Both arm supports of an exoskeleton hang from one piece at the top of the spine tube. That piece is yours; we need 20 a year.

Datum is the tube's axis at the hinges' mid-height, x backward. The tube is 25.4 mm outside, with 5.5 mm holes front to back, 11 mm above and below the datum. Each hinge axis is parallel to the tube, 12 mm in front of it and 33 mm to the side. A forked link turns there on an 8 mm pin: the fork is 43.2 mm between its ears, and its floor is 12 mm from the pin. The bushes are 10 mm outside, reach 8.5 mm into their seat and have a 15 x 1 mm flange.

The link must swing from 4 degrees inward of straight back to 76 degrees outward and stop firmly at both ends. A hard pull on the arm tilts each hinge with 65 N m.

The two hinges must stay parallel to each other and to the tube, so one milled block carries all three bores, cut in a single set-up. 6061-T6 is enough because the sections are thick: about 17 mm of metal lies between the tube's bore and each bush seat.

The height follows from the fork. 43.2 less two 1 mm flanges and 0.2 mm of play gives 41 mm. Bushes at both ends are then centred 32.5 mm apart, and 65 N m becomes 2,000 N on each, or 29 MPa on 8 x 8.5 mm.

Round each hinge the outline has two flats, 12 mm from the pin and square to the link's end positions. The fork's floor lands flat on them, so no separate stops are needed.

The bore is 25.5 mm, with the play filled by retaining compound. Two M5 screws pass through block and tube from behind and thread into the thicker front wall, which is 10.7 mm deep.

CAD program (CadQuery, mm):

```python
"""Crossbar."""

import math
import cadquery as cq

HANDS = (1, -1)
CLEAR = {3: 3.4, 4: 4.5, 5: 5.5}
LEAD_IN = 0.3
TUBE_PLAY = 0.1  # round a drawn tube, filled with retaining compound


def polar(radius, angle, centre=(0, 0)):
    return centre[0] + radius * math.cos(math.radians(angle)), centre[1] + radius * math.sin(math.radians(angle))


REAR_ANGLE = 26  # rear link, outward from straight back
REAR_RANGE = (-50, 30)
SPINE_D = 25.4
A1_AT = (-12, 33)
KNUCKLE_H, KNUCKLE_R, STOP_GAP, STOP_FACE = 41, 11.5, 12, 7
HINGE_SEAT = 10
BUSH_LEAD = 0.6
CROSSBAR_R, CROSSBAR_SCREW_Z = 17, 11


def rounded(points):
    """A polygon with rounded corners; the third number in a point is that corner's radius."""
    corners = [(x, y) for x, y, _ in points]
    outline = cq.Sketch().polygon(corners + corners[:1])
    for x, y, radius in points:
        outline = outline.reset().vertices(cq.selectors.NearestToPointSelector((x, y, 0))).fillet(radius)
    return outline.reset()


def stop_faces(centre, first, last, gap=STOP_GAP, face=STOP_FACE):
    """A knuckle's corners: two flats that meet the fork's floor at the ends of its range, and the nose between."""
    nose = polar(gap / math.cos(math.radians((last - first) / 2)), (first + last) / 2, centre)
    return [(*polar(face, first - 90, polar(gap, first, centre)), 1.5), (*nose, gap + 0.5), (*polar(face, last + 90, polar(gap, last, centre)), 1.5)]


PIVOTS = [(A1_AT[0], hand * A1_AT[1]) for hand in HANDS]
CROSSBAR_BACK = CROSSBAR_R + 1
CROSSBAR_FRONT = A1_AT[0] - KNUCKLE_R
CROSSBAR_SCREWS = [(0, s * CROSSBAR_SCREW_Z) for s in HANDS]

first = REAR_ANGLE - REAR_RANGE[1]
_, nose, outer = stop_faces(A1_AT, first, REAR_ANGLE - REAR_RANGE[0])
throat = polar(A1_AT[1] - CROSSBAR_R + 1, first - 90, polar(STOP_GAP, first, A1_AT))
half = [(CROSSBAR_BACK, throat[1], 9), (*throat, 5.5), nose, (*outer[:2], 2), (CROSSBAR_FRONT, outer[1] - 4, 8)]
outline = rounded(half + [(x, -y, r) for x, y, r in reversed(half)])

crossbar = cq.Workplane("XY", origin=(0, 0, -KNUCKLE_H / 2)).placeSketch(outline).extrude(KNUCKLE_H)

# tapped in front, clearance at the back
crossbar = crossbar.faces("<X").workplane(origin=(0, 0, 0)).pushPoints(CROSSBAR_SCREWS).hole(5, 14)
crossbar = crossbar.faces("<X").edges("%CIRCLE").chamfer(LEAD_IN)
crossbar = crossbar.faces(">X").workplane(origin=(0, 0, 0)).pushPoints(CROSSBAR_SCREWS).hole(CLEAR[5], 7)

# spine seat, with its lead-in below
spine_seat = SPINE_D + TUBE_PLAY
crossbar = crossbar.faces(">Z").workplane(origin=(0, 0, 0)).hole(spine_seat)
crossbar = (
    crossbar.faces("<Z").edges("%CIRCLE")
    .filter(lambda e: abs(e.radius() - spine_seat / 2) < 0.01)
    .chamfer(LEAD_IN)
)

# reamed through the knuckles; the countersink clears the bend under the bush's flange
crossbar = crossbar.faces(">Z").workplane(origin=(0, 0, 0)).pushPoints(PIVOTS).hole(HINGE_SEAT)
crossbar = (
    crossbar.faces("|Z").edges("%CIRCLE")
    .filter(lambda e: abs(e.radius() - HINGE_SEAT / 2) < 0.01)
    .chamfer(BUSH_LEAD)
)

result = crossbar
```
